- A small free-running wheel needs a fixed pin to turn on and to keep it from coming off.
- Datum: the mouth of the hole in the acetal steering arm that holds the pin.
- Hole: 2.0 mm across, 3.5 mm deep, blind.
- Wheel hub: from 0.15 to 4.65 mm outside the mouth; reamed bore 2.5 mm, outer mouth chamfered to 3.1 mm, hub 4.8 mm across.
- The wheel needs a little end play and must not wobble visibly.
- Load: 6.5 N upward, 1.8 mm outside the mouth. Speed is about 170 rpm.
- Only the outer end is accessible at assembly.
- Indoor use, greased once. 40 a year.

The bending moment at the arm is 6.5 × 1.8 = 12 N mm. On a 2.06 mm shank that is 12 / 0.86 = 14 MPa, so strength doesn't decide the steel. Free-cutting steel turns cleanly to a good running surface, and blackening gives it some protection indoors.

The shank is 0.06 mm larger than its hole and 3.4 mm long, so the shoulder seats before the tip touches bottom. A groove behind the tip forms a barb, and the acetal closes into it. The tip is tapered to start straight.

The journal is 2.46 mm, 0.04 mm under the bore, which limits tilt to about half a degree over the hub's 4.5 mm. It is 4.8 mm long and leaves 0.3 mm of end play.

The 3.4 mm head covers the bore's chamfer and keeps the wheel on. Pin and wheel go in together, pushed from outside.

The part in CadQuery (millimetres):

```python
"""Stub axle."""

import cadquery as cq

LEAD_IN = 0.3  # chamfer on pins and bores
HUB_TOP = 6.6
HUB_CAP_D = 3.4
HUB_CAP_H = 0.7
FRONT_HUB_Z = 2.1  # the knuckle reaches into the wheel
HUB_PLAY, STUB_PLAY = 0.15, 0.04  # at each end of the front hub, and in its reamed bore
PIN_HOLE = 2.5
SEAT_HOLE, SEAT_PRESS = 2, 0.06  # the arm's hole, and how much larger the pressed shank is
BARB_L, BARB_GROOVE_W, BARB_DEPTH = 0.5, 0.4, 0.15  # a barb at each pin's tip, behind which the acetal closes
STUB_SHANK = 3.4
STUB_AXLE = (STUB_SHANK, PIN_HOLE - STUB_PLAY, HUB_TOP - FRONT_HUB_Z + 2 * HUB_PLAY, HUB_CAP_D, HUB_CAP_H, 0.2)


def shouldered_pin(shank, journal_d, journal, head_d, head_h, edge):
    """The shoulder lies on z = 0, the pressed shank below it."""
    seat_r = (SEAT_HOLE + SEAT_PRESS) / 2
    barb_z = BARB_L - shank
    groove_z = barb_z + BARB_GROOVE_W
    profile = [
        (0, -shank),
        (seat_r - LEAD_IN, -shank),
        (seat_r, barb_z),
        (seat_r - BARB_DEPTH, barb_z),
        (seat_r - BARB_DEPTH, groove_z),
        (seat_r, groove_z),
        (seat_r, 0),
        (journal_d / 2, 0),
        (journal_d / 2, journal),
        (head_d / 2, journal),
        (head_d / 2, journal + head_h - edge),
        (head_d / 2 - edge, journal + head_h),
        (0, journal + head_h),
    ]
    return cq.Workplane("XZ").polyline(profile).close().revolve(360, (0, 0, 0), (0, 1, 0))


result = shouldered_pin(*STUB_AXLE)
```
